The right-hand door of a substation's transformer room, 870 x 2,000 mm, needs an outer face that stands rain, sun and gales of 34 m/s, about 0.7 kPa. It is backed by foam and an inner skin, 50 mm thick in all, and sits in edging whose slots end 27 mm in from each door edge and whose front lips cover the face up to 45 mm in. From the lock-side bottom corner, seen from outside, a louvre with a 335 x 170 mm sleeve and a 35 mm rim is centred at 435, 300; behind an 85 x 175 mm lock case pass a 12 mm spindle at 105, 960, a 23 mm key cylinder at 105, 918, and M4 screws at 78, 1,043.5 and 132, 876.5. Ten 4 mm rivets go through the front lips: six lie 38 mm in from the door's sides, at heights of 55, 960 and 1,945, and four lie 60 mm in from the sides, 38 mm from the top and bottom edges. A warning plate sits above mid-height; 200 skins are needed a year.

The foam behind this face decides its thickness. With the skins 49.4 mm apart, a 0.7 kPa gale across the 815 mm width gives 0.0007 x 815² / 8 = 58 N mm per mm, or 58 / (49.4 x 0.6) = 2 MPa in a 0.6 mm skin. So thin galvanised sheet is enough, and a coat of polyester paint protects it outdoors.

It stays flat and is laser-cut, so all its openings come in one step. At 815 x 1,945 mm it has 0.5 mm of play to each slot floor and still lies 17.5 mm under the front lips. The louvre opening, 335.6 x 170.6 mm, leaves 0.3 mm round the sleeve, and the rim hides its edge. The 20 mm spindle hole, 24 mm cylinder hole and two 6 mm screw holes are loose, because the lock case covers them. Ten 4.2 mm holes take the 4 mm rivets that hold the edging.

CAD program (CadQuery, mm):

```python
"""Outer skin of the transformer room's right-hand door, seen from outside.

x runs from the door's lock-side edge, y from its mid-height, 1,000 above the bottom corner.
"""

import cadquery as cq


def span(size, middle=0):
    return middle - size / 2, middle + size / 2


def grid(us, vs):
    return [(u, v) for u in us for v in vs]


TAPPING_CLEAR = 6
RIVET_HOLE = 4.2
PLAY = 0.5  # from the skin's edge to each slot floor
LEAF_W = 870
LEAF_H = 2000
EDGE_T = 2
BEAD_W = 27
SKIN_T = 0.6
LOCK_IN, LOCK_Z = 105, -40
RIVET_IN, RAIL_RIVET_IN, STILE_RIVET_ZS = 38, 60, (*span(1890), LOCK_Z)
LOUVRE_W = 405
LOUVRE_H = 240
LOUVRE_Z = -700
LOUVRE_RIM = 37
CYLINDER_Z = -42
CYLINDER_HOLE = 24
SPINDLE_HOLE = 20
LOCK_SCREWS = [(-27, 83.5), (27, -83.5)]

green_middle = LEAF_W / 2
louvre_opening = [size - 2 * (LOUVRE_RIM - EDGE_T) + 0.6 for size in (LOUVRE_W, LOUVRE_H)]
edging_rivets = grid((RIVET_IN, LEAF_W - RIVET_IN), STILE_RIVET_ZS) + grid(
    (RAIL_RIVET_IN, LEAF_W - RAIL_RIVET_IN), span(LEAF_H - 2 * RIVET_IN)
)

result = (
    cq.Workplane("XY")
    .moveTo(green_middle, 0)
    .rect(LEAF_W - 2 * (BEAD_W + PLAY), LEAF_H - 2 * (BEAD_W + PLAY))
    .extrude(SKIN_T)
    .moveTo(green_middle, LOUVRE_Z)
    .rect(*louvre_opening)
    .cutBlind(SKIN_T)
    .moveTo(LOCK_IN, LOCK_Z)
    .circle(SPINDLE_HOLE / 2)
    .cutBlind(SKIN_T)
    .moveTo(LOCK_IN, LOCK_Z + CYLINDER_Z)
    .circle(CYLINDER_HOLE / 2)
    .cutBlind(SKIN_T)
    .pushPoints([(LOCK_IN + x, LOCK_Z + z) for x, z in LOCK_SCREWS])
    .circle(TAPPING_CLEAR / 2)
    .cutBlind(SKIN_T)
    .pushPoints(edging_rivets)
    .circle(RIVET_HOLE / 2)
    .cutBlind(SKIN_T)
)
```
